You are designing the deck of a racing quadcopter, 300 a year. It clamps four arms from above and carries the electronics pod. Origin at the craft's centre, y to the rear.

- Arms: 22 mm wide, running at 39 degrees to x out to motors at (±109, ±109), each lifting 20 N. M3 screws from below at (±5, ±30) must hold with no access from above.
- Circuit boards: M3 screws from below at (±15.25, ±15.25), standing up as studs.
- Pod: M3 screws from below at (±18, ±34.5) and (±18, 74); 2.9 mm screws at (±10.5, -54.6) and (±10.5, 64.5).
- Battery socket: body 15.6 x 8.2 mm through the deck at (0, 73), M2.5 screws 22 mm apart.
- Heat: 7 W arrives through two pads, 6 x 23.5 mm, centred at (±13.5, 0).
- The board's live battery joints hang above (±7.2, 22.5), about 5 mm over the deck, and want more air.

The deck has to spread 7 W as well as hold the arms, so it is aluminium: 6061-T6, profiled and drilled from 3 mm plate.

It is 50 mm wide at the waist but 66 mm where the arms leave. The extra width moves the arm's support outward and cuts its free length from 108 to 98 mm. The weakest section runs through the board screws' holes, where 21.6 mm of width remains. If the deck alone carried two motors' thrust there, the stress would be 40 x 94 / 32.4 = 116 MPa, against a yield of about 275 MPa.

The eight arm and board screws go into press nuts in 4.2 mm holes, so they tighten from below with the pod in place. The other screws pass through plain holes.

A 20 x 50 mm window in the middle gives about 8 mm of air straight below the live joints instead of 5. Its rim stays nearer: it passes 2.5 mm beside the joints' centres, and they fill 3.6 mm holes, so their edges are only 0.7 mm beside it and about 5 mm away on the slant. That is no gain on that side, but ample for the pack's 25 V. The window's edges, at x = ±10, stop just short of the heat pads, which lie wholly on metal. Two smaller windows save weight, and a 16 x 8.6 mm opening takes the socket.

CAD program (OpenSCAD, mm):

```openscad
// Upper plate.

$fn = 96;

PLATE_T = 3;
WAIST = 25.5;
M3_CLEAR = 3.2;
PRESS_NUT_HOLE = 4.2;
STACK = 30.5;  // standard 30.5 mm board stack
// none lies under the speed controller
ROOT_SCREW = [5, 30];
POD_SCREW = [18, 34.5];
TAIL_SCREW = [18, 74];
NOSE_FOOT = [10.5, -54.6];
TAIL_FOOT = [10.5, 64.5];
UPPER_HALF = [  // x, y, corner radius
    [18, -60, 6], [33, -53, 3], [33, -37, 4],
    [WAIST - 0.5, -27, 10], [WAIST - 0.5, 27, 10],
    [33, 37, 4], [33, 53, 3], [22, 62, 6], [22, 83, 3]
];
UPPER_WINDOWS = [[-42, 20, 14], [0, 20, 50], [41, 20, 12]];  // y, width, length
WINDOW_R = 3;
// XT60 panel socket in the tail
SOCKET_Y = 73;
SOCKET_SCREWS = 22;
SOCKET_HOLE = 2.7;
XT60_W = 15.6;
XT60_T = 8.2;
CORNERS = [[1, -1], [-1, -1], [-1, 1], [1, 1]];
eps = 0.1;

function four(p) = [for (c = CORNERS) [c.x * p.x, c.y * p.y]];

function both_sides(half) = concat(
    half,
    [for (i = [len(half) - 1 : -1 : 0]) [-half[i].x, half[i].y, half[i][2]]]
);

function xy(p) = [p.x, p.y];
function unit(v) = v / norm(v);

// Points of the arc that rounds corner p, between its neighbours a and b
function corner_arc(a, p, b, r) =
    let (
        u = unit(a - p),
        v = unit(b - p),
        half_angle = acos(u * v) / 2,
        centre = p + unit(u + v) * r / sin(half_angle),
        from = p + u * r / tan(half_angle) - centre,
        start = atan2(from.y, from.x),
        turn = sign(u.y * v.x - u.x * v.y) * (180 - 2 * half_angle),
        steps = ceil($fn * abs(turn) / 360)
    )
    [for (i = [0 : steps])
        let (angle = start + turn * i / steps)
        centre + r * [cos(angle), sin(angle)]];

STACK_HOLES = four([STACK / 2, STACK / 2]);
TAIL_HOLES = [for (s = [1, -1]) [s * TAIL_SCREW.x, TAIL_SCREW.y]];
SOCKET_HOLES = [for (s = [1, -1]) [s * SOCKET_SCREWS / 2, SOCKET_Y]];
FOOT_HOLES = [for (foot = [NOSE_FOOT, TAIL_FOOT], s = [1, -1]) [s * foot.x, foot.y]];

// The face inside corners (x, y, radius)
module outline(corners) {
    n = len(corners);
    polygon([
        for (i = [0 : n - 1])
            each corner_arc(
                xy(corners[(i + n - 1) % n]),
                xy(corners[i]),
                xy(corners[(i + 1) % n]),
                corners[i][2]
            )
    ]);
}

module rounded_rectangle(width, length, r) {
    offset(r = r)
        square([width - 2 * r, length - 2 * r], center = true);
}

module windows(sizes) {
    for (w = sizes)
        translate([0, w[0]])
            rounded_rectangle(w[1], w[2], WINDOW_R);
}

module holes(points, d) {
    for (p = points)
        translate([p.x, p.y, -eps])
            cylinder(d = d, h = PLATE_T + 2 * eps);
}

module plate() {
    difference() {
        linear_extrude(PLATE_T)
            outline(both_sides(UPPER_HALF));

        holes(concat(STACK_HOLES, four(ROOT_SCREW)), PRESS_NUT_HOLE);

        translate([0, 0, -eps])
            linear_extrude(PLATE_T + 2 * eps)
                windows(UPPER_WINDOWS);

        holes(concat(four(POD_SCREW), TAIL_HOLES, FOOT_HOLES), M3_CLEAR);
        holes(SOCKET_HOLES, SOCKET_HOLE);

        translate([0, SOCKET_Y, -eps])
            linear_extrude(PLATE_T + 2 * eps)
                rounded_rectangle(XT60_W + 0.4, XT60_T + 0.4, 2.3);
    }
}

plate();
```
